- Leads the weight of a deep electronics case from its sides to the rack screws, and supports the front edge of the cover.
- Datum: centre line of the case, and the underside of the cover.
- Four M3 studs point rearwards from the front panel at ±54.75 and ±98 mm, 10 mm below the cover. The seats round all four lie in one plane.
- Worst load: the case sides pull rearwards with 300 N at each outer stud; the panel holds at the inner ones.
- A hand may press on the cover with 100 N.
- Room: 213 mm between the case sides. The cover's side flanges hang inside them, 210 mm apart, and its underside is flat over 207.6 mm. Air vents in the cover start 39 mm behind the seats. Display parts leave 17 mm of height just behind the seats and 15 mm farther back.
- Dry room air; 1,500 a year.

The load is bending between studs 43.25 mm apart, 300 × 43.25 = 13,000 Nmm, acting front to rear. The rail therefore needs its depth in that direction. An angle gives it: a 16 mm leg against the studs and a 24 mm leg running back under the cover.

In 1.5 mm galvanised steel the section modulus at a stud hole is 204 mm³, so the stress is 64 MPa. This sheet yields from about 140 MPa. A flat strip of the same sheet would have almost no stiffness in this direction.

The 24 mm leg is also the shelf for the cover. It stops 15 mm short of the vents. The length of 206 mm leaves 3.5 mm at each end, so the rail drops in between the sides from above. The cover's flanges then pass its ends with 2 mm to spare, and their bends begin 0.8 mm beyond them.

It is punched with four 3.4 mm holes and folded once, with a 1.5 mm inside radius.

CAD program (build123d, mm):

```python
"""Front rail, in the case's frame: x forward from the case's rear, y across from its centre line, z up from its underside.

The underside of the cover is at z = 111.3, the seats round the studs at x = 451.5.
"""

from build123d import *

DEPTH, WIDTH, HEIGHT = 453, 216, 112.5
SHEET, COVER_SHEET = 1.5, 1.2  # inside bend radius: one thickness
FLANGE = 16
SCREW_EDGE = 10
SIDE = WIDTH / 2
PANEL_T = 3
RACK_HOLES = (109.5, 122.5)
RAIL_W, RAIL_DEEP, RAIL_STUD_Y = 206, 24, 45  # an angle leads the case's weight to the rack screws and bears the cover
M3_CLEAR = 3.4
UNDER = (Align.CENTER, Align.CENTER, Align.MAX)
FRONT = Plane.YZ.offset(DEPTH + PANEL_T).location * Pos(Y=HEIGHT / 2)
LIP_STUDS = [(x, y) for x in (SCREW_EDGE - SIDE, SIDE - SCREW_EDGE) for y in (-17, 22, RAIL_STUD_Y)]
MIDDLE_STUDS = [(s * RACK_HOLES[0] / 2, RAIL_STUD_Y) for s in (-1, 1)]
PANEL_STUDS = LIP_STUDS + MIDDLE_STUDS
RAIL_STUDS = [FRONT * Pos(x, y, -PANEL_T - SHEET) for x, y in PANEL_STUDS if y == RAIL_STUD_Y]


def folded(plane, thickness, *middle_line):
    """The section of a folded sheet."""
    with BuildSketch(plane) as section:
        with BuildLine():
            FilletPolyline(*middle_line, radius=1.5 * thickness)
        trace(line_width=thickness)
    return section.sketch


def holes(places, d, depth=SHEET):
    with Locations(*places):
        Cylinder(d / 2, depth, align=UNDER, mode=Mode.SUBTRACT)


face, top = DEPTH - SHEET, HEIGHT - COVER_SHEET
with BuildPart() as rail:
    extrude(folded(Plane.XZ, SHEET, (face - SHEET / 2, top - FLANGE), (face - SHEET / 2, top - SHEET / 2), (face - RAIL_DEEP, top - SHEET / 2)), RAIL_W / 2, both=True)
    holes(RAIL_STUDS, M3_CLEAR)

result = rail.part
```
